The link arm joins shoulder and elbow of a 210 kg robot; 100 a year.

Datum: shoulder axis, x outward from the column, y forward, z to the elbow axis at 1,350.
- Shoulder gear unit: seat at x = 125, spigot 340, sixteen M12 on 376.
- Elbow gear unit: seat at x = 185, spigot 270, sixteen M10 on 300.
- Balance cylinder: 45 kN on a 40 mm pin at y = −180, z = −23. Its eye is 42 wide, centred on x = 200, and swings 160° in the arm.
- Shoulder stops: two 50 mm buffers on the column, radius 262, x = 67 to 117, at −62° and 97°. The arm swings −50° to 85°.
- Elbow stops: two M24 buffers, radius 207, 27.5° either side of straight down, seats at x = 195.
- Hose holders: M12 at x = 381, z = 200 and 1,070.

A 48 mm cable conduit must pass up inside. The shoulder sees 15 kN·m from its drive and 8 from the cylinder.

The arm hangs on one side of both joints, so it is twisted as well as bent. A closed hollow section resists both and gives the conduit its way through. That means a cored sand casting, in ductile iron.

The walls are about 13 to 14 mm. At z = 450 the section is about 196 deep and 248 wide, and it swells into hubs of 418 and 342 mm round the bolt circles. Both flat faces fall away from the middle plane, where the mould parts.

The cylinder's pin sits in two cheeks with a slot of about 50 mm between them, so it works in double shear, at 18 MPa. A peg at radius 262 meets either shoulder buffer about a degree past the swing. It flares into the wall and has a pad behind it.

The conduit enters through a 74 mm hole beside the shoulder and leaves through a slanting 70 mm one below the elbow. Screws through small holes on both axes hold the casting while its seats are bored.

The part in build123d (millimetres):

```python
"""Link arm."""

import math
from functools import cache
from typing import NamedTuple
from build123d import *

X, Y, Z = Vector(1, 0, 0), Vector(0, 1, 0), Vector(0, 0, 1)
CUT = Mode.SUBTRACT
LINK = 1350
PITCH = {3: 0.5, 4: 0.7, 5: 0.8, 6: 1, 8: 1.25, 10: 1.5, 12: 1.75, 16: 2, 20: 2.5, 24: 3}
TAP_DRILL = {3: 2.5, 4: 3.3, 5: 4.2, 6: 5, 8: 6.8, 10: 8.5, 12: 10.2, 16: 14, 20: 17.5, 24: 21}
STOCK, END_STOCK = 4, 6  # left on cast faces that are machined, and on those that the pattern gives draft
DRAFT = math.tan(math.radians(2))
LEAD_IN = 0.5
SPIGOT_PLAY = 0.04  # H7 seats for the pilots of motors and reducers


class Holes(NamedTuple):
    """Like holes: their mouths, the way out of the metal, and a counterbore if they have one."""
    at: list
    way: Vector
    d: float
    depth: float
    kind: str = "drill"  # drill, ream, tap (blind) or nut (tapped right through)
    head: float = 0
    sink: float = 0


class Seat(NamedTuple):
    """A round cut: a bore of that depth, or a face (depth 0) under the stock that stands above it."""
    at: Vector
    way: Vector
    d: float
    depth: float
    above: float = 0
    cored: float = 0  # the hole that is there before
    fit: bool = False


class Flat(NamedTuple):
    """An oblong cut with round corners, long in the direction along."""
    at: Vector
    way: Vector
    along: Vector
    long: float
    wide: float
    depth: float
    above: float = 0
    corner: float = 11


def plane(at, way, along=None):
    way = Vector(way).normalized()
    along = Vector(along) if along is not None else Y if abs(way.X) > 0.9 else X
    return Plane(at, x_dir=along - way * along.dot(way), z_dir=way)


def place(at, way, along=None):
    return plane(at, way, along).location


def polar(radius, angle):
    return radius * math.cos(math.radians(angle)), radius * math.sin(math.radians(angle))


def circle_of(centre, way, pcd, count, start=0.0):
    return [plane(centre, way).from_local_coords(polar(pcd / 2, start + 360 * k / count)) for k in range(count)]


def corners(wide, long):
    return [(-wide / 2, -long / 2), (wide / 2, -long / 2), (wide / 2, long / 2), (-wide / 2, long / 2)]


def tapped(at, way, m, depth, through=False):
    return Holes(at, way, m, depth, "nut" if through else "tap")


def rod(at, way, d, long):
    return Solid.make_cylinder(d / 2, long, plane(at, way))


def cone(at, way, d, long, draft=DRAFT):
    return Solid.make_cone(d / 2, d / 2 - draft * long, long, plane(at, way))


def flat_face(points, on=Plane.XY, corner=0):
    face = Face(Wire.make_polygon([on.from_local_coords(p) for p in points]))
    return face.fillet_2d(corner, face.vertices()) if corner else face


def spun(profile, at=(0, 0, 0), way=Z):
    """The solid of a profile of (radius, height)."""
    return Solid.revolve(flat_face(profile, Plane.XZ), 360, Axis.Z).moved(place(at, way))


def tapering(near, far, on, long, corner=0):
    """A drafted prism from one outline to another."""
    return Solid.make_loft([flat_face(p, on.offset(z), corner).outer_wire() for p, z in ((near, 0), (far, long))], True)


def cutter(f):
    """The solids that a feature takes away."""
    if isinstance(f, Seat):
        r, edge = f.d / 2, LEAD_IN * f.fit
        mouth = [(r, -edge), (r + edge, 0)] if edge else []
        return [spun([(0, -f.depth), (r, -f.depth), *mouth, (r + edge, f.above + 1), (0, f.above + 1)], f.at, f.way)]
    if isinstance(f, Flat):
        return [Solid.extrude(flat_face(corners(f.long, f.wide), plane(f.at - f.way * f.depth, f.way, f.along), f.corner), f.way * (f.depth + f.above + 1))]
    steps = [(f.head / 2, 0), (f.head / 2, -f.sink), (f.d / 2, -f.sink)] if f.head else [(f.d / 2, 0)]
    steps.append((f.d / 2, -f.depth))
    if f.kind == "tap":
        steps += [(TAP_DRILL[f.d] / 2, -f.depth), (TAP_DRILL[f.d] / 2, -f.depth - 3 * PITCH[f.d])]
    return [spun([(0, 0), *steps, (0, steps[-1][1])], p, f.way) for p in f.at]


def machine(*features):
    """Cuts faces, seats and holes from the piece that is being built."""
    add([solid for f in features for solid in cutter(f)], mode=CUT)


def even(rows, count):
    """Rows at even steps, on curves that pass through the given ones and never overshoot them."""
    steps = [math.hypot(b[0] - a[0], max(abs(v - u) for u, v in zip(a[1:], b[1:]))) for a, b in zip(rows, rows[1:])]
    rates = [[(v - u) / h for u, v in zip(a, b)] for a, b, h in zip(rows, rows[1:], steps)]
    slopes = [rates[0], *([2 * p * q / (p + q) if p * q > 0 else 0 for p, q in zip(a, b)] for a, b in zip(rates, rates[1:])), rates[-1]]
    out = []
    for i in range(count):
        s, k = i * sum(steps) / (count - 1), 0
        while k < len(steps) - 1 and s > steps[k]:
            s, k = s - steps[k], k + 1
        t, h = s / steps[k], steps[k]
        out.append([(1 + 2 * t) * (1 - t) ** 2 * a + t * (1 - t) ** 2 * h * p + t * t * (3 - 2 * t) * b + t * t * (t - 1) * h * q
                    for a, b, p, q in zip(rows[k], rows[k + 1], slopes[k], slopes[k + 1])])
    return out


class Reducer(NamedTuple):
    """A cycloidal unit along z from its output face; the case's flange lies between the two heights of rim."""
    hub: float
    case: float
    flange: float
    long: float
    start: float
    rim: tuple
    bore: float
    hub_screws: tuple  # pitch circle, count, thread
    case_screws: tuple
    races: tuple  # where the two main bearings begin, their width and their depth
    aside: float = 0  # how far the input lies off the axis


REDUCER = {1: Reducer(300, 390, 470, 136, 11, (11, 39), 125, (240, 12, 16), (435, 16, 12), (18, 66, 22, 12), 160),
           2: Reducer(280, 340, 410, 141, 14, (99, 129), 52, (240, 12, 16), (376, 16, 12), (34, 104, 24, 12)),
           3: Reducer(220, 270, 330, 122, 10, (85, 110), 52, (150, 12, 16), (300, 16, 10), (34, 90, 20, 10)),
           4: Reducer(180, 176, 250, 90, 13, (13, 86), 52, (164, 24, 8), (230, 10, 8), (24, 60, 14, 8)),
           5: Reducer(124, 160, 200, 78, 8, (60, 78), 26, (104, 18, 8), (180, 12, 8), (12, 40, 12, 3)),
           6: Reducer(120, 156, 196, 76, 4, (4, 24), 26, (100, 12, 8), (176, 8, 8), (22, 46, 12, 6))}
CASE_START = {1: 11.25, 2: 0, 3: 11.25, 4: 0, 5: 15, 6: 22.5}


def case_circle(axis, centre, way):
    return circle_of(centre, way, *REDUCER[axis].case_screws[:2], CASE_START[axis])


BALANCER_X, BALANCER_PIN = 200, 40
STOP_R = 262
STOP_D = 50
STOP_STUD = 24
THIN_HOSE = 48
LINK_FACE, LINK_HUB = (125, 185), (418, 342)  # at axis 2 and at axis 3
LINK_ROWS = [(-203, 131, 142, 158, 26, 10), (-190, 131, 145, 167, 77, 30), (-140, 131, 165, 203, 150, 66), (-80, 131, 195, 245, 189, 84), (0, 133, 232, 297, 205, 90),
             (110, 150, 258, 340, 187, 80), (250, 175, 270, 368, 151, 60), (450, 187, 278, 383, 124, 46), (700, 190, 280, 384, 114, 46), (950, 190, 275, 364, 122, 72),
             (1150, 190, 266, 334, 146, 118), (1270, 190, 262, 315, 163, 145), (1350, 190, 260, 305, 167, 152), (1430, 190, 258, 297, 147, 132),
             (1485, 190, 256, 292, 99, 86), (1515, 190, 254, 288, 26, 20)]  # z; x of the inner face, the crease and the outer face; half widths at the crease and the outer face
LINK_ROOM = [(-115, 153, 172, 204, 118, 50), (-60, 153, 200, 242, 156, 70), (0, 153, 228, 280, 168, 76), (110, 166, 254, 324, 160, 70), (250, 189, 267, 353, 136, 52), (450, 200, 276, 369, 110, 38),
             (700, 203, 278, 370, 101, 38), (950, 203, 273, 351, 109, 64), (1150, 203, 264, 321, 130, 106), (1270, 214, 260, 302, 134, 122), (1350, 214, 258, 292, 136, 126),
             (1430, 214, 256, 284, 108, 98), (1478, 214, 254, 280, 40, 34)]
EAR, EAR_D, EAR_X, EAR_SLOT = Vector(0, -180, -23), 104, (135, 272), 50
LINK_CLAMP_X, LINK_CLAMP_Z, LINK_BOSS_Z = 381, (200, 1070), (430, 575)
HEEL_AT, HEEL = Vector(158, 0, 135), (62, 100, 180)  # the lug on the inner rear edge; it ends short of the rear stop pin
LINK_STOP_X, LINK_STOP_ROOT, LINK_STOP_PAD = 76, (110, 122, 178), (150, 208)  # the peg flares to this root between two values of x, and a pad inside backs it
A3_STOP_R = 207
A3_PIN_ANGLE = 27.5
A3_PIN_X = 195
A3_PIN_PAD = (80, 32)
A3_PINS = [Vector(A3_PIN_X, *polar(A3_STOP_R, angle - 90)) + Z * LINK for angle in (-A3_PIN_ANGLE, A3_PIN_ANGLE)]
LINK_ENTRY, LINK_EXIT, LINK_EXIT_WAY = Vector(268, 62, -20), Vector(296, 0, 1290), Vector(0.75, 0, 0.66).normalized()
ENTRY_BORE = THIN_HOSE + 26
EXIT_BORE = THIN_HOSE + 22
LINK_STOP = Seat(Vector(LINK_STOP_X, 0, STOP_R), -X, STOP_D + 6, 0, STOCK)
LINK_CUTS = {"inner": [f for axis, z, x, hub in zip((2, 3), (0, LINK), LINK_FACE, LINK_HUB)
                       for f in (Seat(Vector(x, 0, z), -X, hub + 10, 0, END_STOCK, cored=REDUCER[axis].case - 10), Seat(Vector(x, 0, z), -X, REDUCER[axis].case + SPIGOT_PLAY, 14, cored=REDUCER[axis].case - 10, fit=True))]
             + [Seat(p, -X, STOP_D + 6, 0, STOCK) for p in A3_PINS],
             "outer": [Seat(EAR + X * (EAR_X[1] - 8), X, 66, 0, 12), Seat(EAR + X * (EAR_X[1] - 8), X, BALANCER_PIN, EAR_X[1] - 8 - 156, fit=True),
                       *[Seat(Vector(LINK_CLAMP_X, 0, z), X, 56, 0, STOCK) for z in LINK_CLAMP_Z]]}
LINK_BOSSES = [Vector(LINK_CLAMP_X + 8, 0, z) for z in LINK_BOSS_Z]
LINK_PILOTS = Holes(LINK_BOSSES, X, 8.5, 215)  # on through the inner wall, to hold the casting down
PILOT_PAD, PILOT_PAD_X = 18, (274, 288)  # inside the slanting outer wall, on axes 2 and 3: the drill starts square on them, through the hubs
LINK_AXIS_PILOTS = Holes([Vector(x, 0, z) for x, z in zip(PILOT_PAD_X, (0, LINK))], -X, 8.5, 28)  # a screw in the middle of either seat holds it while it is bored; then they vent the arm
EAR_LOCK = tapped([EAR + Vector(245, -EAR_D / 2, 0)], -Y, 8, (EAR_D - BALANCER_PIN) / 2 + 1, True)
LINK_HOLES = [EAR_LOCK, tapped(case_circle(2, X * LINK_FACE[0], -X), -X, 12, 20), tapped(case_circle(3, Vector(LINK_FACE[1], 0, LINK), -X), -X, 10, 17),
              tapped([Vector(LINK_CLAMP_X, 0, z) for z in LINK_CLAMP_Z], X, 12, 16), tapped(LINK_BOSSES, X, 12, 24, True), tapped(A3_PINS, -X, STOP_STUD, A3_PIN_PAD[1], True)]


def link_section(z, inner, crease, outer, wide, flat):
    """Both flat faces fall away from the middle, where the mould is parted."""
    at = lambda x, y: Vector(x, y, z)
    low, crown = wide - 0.06 * (crease - inner) - 2, 0.03
    belly = at(crease + 0.62 * (outer - crown * flat - crease), flat + 0.62 * (wide - flat))
    mirrored = at(belly.X, -belly.Y)
    inside, outside = inner + crown * low, outer - crown * flat
    lines = lambda *points: [Edge.make_line(at(*a), at(*b)) for a, b in zip(points, points[1:])]
    return Wire([*lines((crease, -wide), (inside, -low), (inner, 0), (inside, low), (crease, wide)), Edge.make_three_point_arc(at(crease, wide), belly, at(outside, flat)),
                 *lines((outside, flat), (outer, 0), (outside, -flat)), Edge.make_three_point_arc(at(outside, -flat), mirrored, at(crease, -wide))])


def ear_slot(more=0):
    """The room in which the balancer's eye swings."""
    fan = [(46 + more, -30 - more / 2), (46 + more, 30 + more / 2), (-12 + more, 175), (-100, 175), (-100, -175), (80 + more, -175)]
    jaws = lambda wide: [(BALANCER_X - wide / 2 - more, -200), (BALANCER_X + wide / 2 + more, -200), (BALANCER_X + wide / 2 + more, 200), (BALANCER_X - wide / 2 - more, 200)]
    return Solid.extrude(flat_face(fan, Plane.YZ.shift_origin(EAR)), X * 400) & tapering(jaws(EAR_SLOT - 5), jaws(EAR_SLOT + 7), plane(EAR + Y * 100, -Y), 210)


@cache
def link_body():
    with BuildPart() as body:
        add(Solid.make_loft([link_section(*r) for r in even(LINK_ROWS, 34)]))
        for z, x, hub, deep in zip((0, LINK), LINK_FACE, LINK_HUB, (24, 42)):
            add(spun([(0, x - END_STOCK), (hub / 2, x - END_STOCK), (hub / 2, x + deep), (hub / 2 - 40, x + deep + 8), (0, x + deep + 8)], (0, 0, z), X))
        with BuildSketch(Plane.YZ, mode=Mode.PRIVATE) as ear:
            with Locations((EAR.Y, EAR.Z)):
                Circle(EAR_D / 2)
            Polygon((EAR.Y, EAR.Z - EAR_D / 2), (0, EAR.Z - EAR_D / 2 - 8), (0, EAR.Z + EAR_D / 2 + 76), (EAR.Y - 20, EAR.Z + 48), align=None)
        cheeks = lambda lean: [(EAR_X[0] + lean, -200), (EAR_X[1] - lean, -200), (EAR_X[1] - lean, 200), (EAR_X[0] + lean, 200)]
        add(Solid.extrude(ear.sketch.face(), X * 400) & tapering(cheeks(-1), cheeks(6), plane((0, 0, 0), -Y), 250))
        root, neck, wall = LINK_STOP_ROOT
        add(spun([(0, LINK_STOP_X - STOCK), (STOP_D / 2, LINK_STOP_X - STOCK), (STOP_D / 2 + 2, neck), (root / 2, wall), (root / 2, wall + 16), (0, wall + 16)], Z * STOP_R, X))
        add([cone((LINK_CLAMP_X + STOCK, 0, z), -X, 44, 52, -0.15) for z in LINK_CLAMP_Z])
        add([cone(at, -X, 34, 16, -0.15) for at in LINK_BOSSES])
        wide, high, long = HEEL
        add(tapering(corners(wide, high), corners(wide - 2 * DRAFT * long, high - 2 * DRAFT * long), plane(HEEL_AT, -Y), long, 8))
        add(ear_slot(), mode=CUT)
    return body.part


@cache
def link_room():
    with BuildPart() as room:
        add(Solid.make_loft([link_section(*r) for r in even(LINK_ROOM, 26)]))
        add(ear_slot(15), mode=CUT)
        add([rod((LINK_STOP_PAD[1], 0, STOP_R), -X, LINK_STOP_PAD[0], 60), *(rod(p, X, *A3_PIN_PAD) for p in A3_PINS)], mode=CUT)
        add([cone(p, X, PILOT_PAD, 16, -0.15) for p in LINK_AXIS_PILOTS.at], mode=CUT)
        for axis, z, x in zip((2, 3), (0, LINK), LINK_FACE):
            add(spun([(0, x - 12), (REDUCER[axis].case / 2 - 5, x - 12), (REDUCER[axis].case / 2 - 5, x + 14.5), (75, x + 14.5), (75, x + 45), (0, x + 45)], (0, 0, z), X))
        add([rod(LINK_ENTRY - Z * 130, Z, ENTRY_BORE, 230), rod(LINK_EXIT - LINK_EXIT_WAY * 35, LINK_EXIT_WAY, EXIT_BORE, 110)])
    return room.part


@cache
def make_link_arm():
    with BuildPart() as link:
        add(link_body())
        add(link_room(), mode=CUT)
        machine(LINK_STOP, *LINK_CUTS["inner"], *LINK_CUTS["outer"], LINK_PILOTS, LINK_AXIS_PILOTS, *LINK_HOLES)
    return link.part


result = make_link_arm()
```
